- Drives the gear wheel of a toy quadcopter's rotor at a reduction of 7.1 to 1.
- Motor shaft: 1.0 mm, 5 mm long, ribbed to 1.06 mm over 3 mm near its end. The pinion must stay on without glue.
- Wheel: acetal, 64 teeth, module 0.3, 20 degrees, profile shift -0.3, 2 mm wide, starting 0.5 mm in from the shaft's end. Centres 10.95 mm. The wheel's teeth already give the backlash.
- Motion: up to 43,000 rpm at 0.74 mN m; about 3 mN m for 0.2 s when a rotor is caught.
- Room: 2.3 mm radius, and 4.5 mm from the shaft's end to the motor's nose.
- Dry, dusty, sometimes damp. 400,000 a year.

Ratio and wheel fix the count: 64 / 7.1 = 9 teeth. So few teeth would be cut thin at the root, so I shift the profile out by 0.3. The wheel's -0.3 balances that and keeps the nominal centres.

PA6 runs well against acetal, and it is tough enough to be pressed over the shaft's ribs. The bore is 0.98 mm, with a small lead-in toward the motor. About 0.57 mm of plastic is left under the tooth gaps.

A caught rotor puts 3 / 1.35 = 2.2 N on a tooth. Taken by one tooth at its tip, over the wheel's 2 mm, that is about 22 MPa at the root, roughly half of what damp PA6 stands.

The pinion is 3.5 mm long. It overlaps the wheel at both ends, so the shaft's end play doesn't narrow the mesh, and it stays 1 mm clear of the motor's nose. It is moulded with teeth and bore in the same mould half, which keeps them concentric.

The model, in FreeCAD:

```python
"""Pinion."""

import math
import FreeCAD as App
import Part
from FreeCAD import Vector

LEAD_IN = 0.3
MODULE = 0.3
PINION_TEETH = 9
SHIFT = 0.3
PRESSURE_ANGLE = 20
PINION_L, PINION_BORE = 3.5, 0.98


def polar(radius, angle):
    return Vector(radius * math.cos(math.radians(angle)), radius * math.sin(math.radians(angle)), 0)


def bore(diameter, mouth, floor, lead_in=LEAD_IN):
    """A straight hole along z with a lead-in at its mouth."""
    start, inward = Vector(0, 0, mouth), Vector(0, 0, 1 if floor > mouth else -1)
    hole = Part.makeCylinder(diameter / 2, abs(floor - mouth), start, inward)
    return hole.fuse(Part.makeCone(diameter / 2 + lead_in, diameter / 2, lead_in, start, inward))


def gear_outline(teeth, shift, thinning):
    """Involute teeth, each flank as one arc; the first tooth points along +x."""
    pressure, pitch = math.radians(PRESSURE_ANGLE), MODULE * teeth / 2
    base, tip, root = pitch * math.cos(pressure), pitch + MODULE * (1 + shift), pitch - MODULE * (1.25 - shift)
    involute = lambda angle: math.tan(angle) - angle
    at_pitch = (MODULE * (math.pi / 2 + 2 * shift * math.tan(pressure)) - thinning) / (2 * pitch)
    half = lambda r: math.degrees(at_pitch + involute(pressure) - involute(math.acos(min(base / r, 1))))
    start = max(base, root)
    outline = []
    for middle in (360 * k / teeth for k in range(teeth)):
        rising, falling = [
            [polar(r, middle + side * half(r)) for r in (root, start, (start + tip) / 2, tip)]
            for side in (-1, 1)
        ]
        next_tooth = polar(root, middle + 360 / teeth - half(root))
        if root < base:
            outline.append(Part.LineSegment(rising[0], rising[1]))
        outline.append(Part.Arc(rising[1], rising[2], rising[3]))
        outline.append(Part.Arc(rising[3], polar(tip, middle), falling[3]))
        outline.append(Part.Arc(falling[3], falling[2], falling[1]))
        if root < base:
            outline.append(Part.LineSegment(falling[1], falling[0]))
        outline.append(Part.Arc(falling[0], polar(root, middle + 180 / teeth), next_tooth))
    return Part.Face(Part.Wire([curve.toShape() for curve in outline]))


pinion = gear_outline(PINION_TEETH, SHIFT, 0).extrude(Vector(0, 0, PINION_L))
pinion = pinion.cut(bore(PINION_BORE, PINION_L, 0, lead_in=0.2))

result = pinion
Part.show(result)
```
